- Two of these join a switch's handle, outside a cover, to its drive bracket inside, and carry the torque across.
- Datum: back face of the handle, which is 2.5 mm steel. The bracket's front face is 10 mm behind it; the bracket is 4 mm thick.
- Both have 6.2 mm holes, 15 mm to each side of the pivot.
- An M4 screw runs through each spacer and clamps handle, spacer and bracket together.
- Between them the spacer swings in curved slots 10 mm wide.
- Load: 200 N at 82 mm on the handle with the bracket blocked, which is 16.4 N·m, or 547 N across each spacer.
- Indoors, plated.
- 6,000 a year.

An M4 screw in a clearance hole could let the handle slip under 547 N, then bend. So the spacer itself must take the side load, and the screw only clamps.

Each end has a 6 mm spigot that fits its hole with 0.1 mm a side. Round a 4.2 mm bore its section is 14.4 mm²: 547 / 14.4 = 38 MPa in shear. The spigots are 2.2 mm long, shorter than the handle is thick, so the screw's head pulls on the handle and not on the spigot's end.

The force also tips the spacer, as handle and bracket are 10 mm apart: 547 × 5 mm = 2.7 N·m at each shoulder. The clamping takes this. Tightened to 2 N·m, an M4 screw pulls with about 2500 N, and a shoulder 9 mm outside and 6.2 mm inside then stays shut up to 2500 × 1.66 mm = 4.1 N·m. So the screws must be kept tight.

The body is 10 mm long, which sets the distance from handle to bracket. At 9 mm diameter it clears the slots by 0.5 mm a side and leaves a shoulder 1.5 mm wide for the clamped faces.

It is round, small and not welded, so it is turned from free-cutting bar. Both ends are alike and it can't be fitted the wrong way round.

CAD program (FreeCAD, mm):

```python
"""Spacer, along z with its middle at the origin; the handle's back face, the datum, is at z = 5."""

import FreeCAD as App
import Part
from FreeCAD import Vector

T = 1.5                                     # the cover's sheet
SPACER_D, SPACER_BORE, SPIGOT_D, SPIGOT_L = 9, 4.2, 6, 2.2      # the spigots carry the handle's torque, the screws only clamp
DOUBLER_T = 3
WASHER_T, WAVE = 2, (18, 10.5, 1.5)         # the room that a DIN 137 A10 fills: it is 0.8 thick, and 2 high when free
DRIVE_Y = T + DOUBLER_T + WAVE[2] + WASHER_T        # from the cover's front face back to the drive bracket's
SPACER_L = WASHER_T + DRIVE_Y

length = SPACER_L + 2 * SPIGOT_L
body = Part.makeCylinder(SPACER_D / 2, SPACER_L, Vector(0, 0, -SPACER_L / 2))
spigots = Part.makeCylinder(SPIGOT_D / 2, length, Vector(0, 0, -length / 2))
bore = Part.makeCylinder(SPACER_BORE / 2, length + 2, Vector(0, 0, -length / 2 - 1))
spacer = body.fuse(spigots).removeSplitter().cut(bore)

result = spacer
Part.show(result)
```
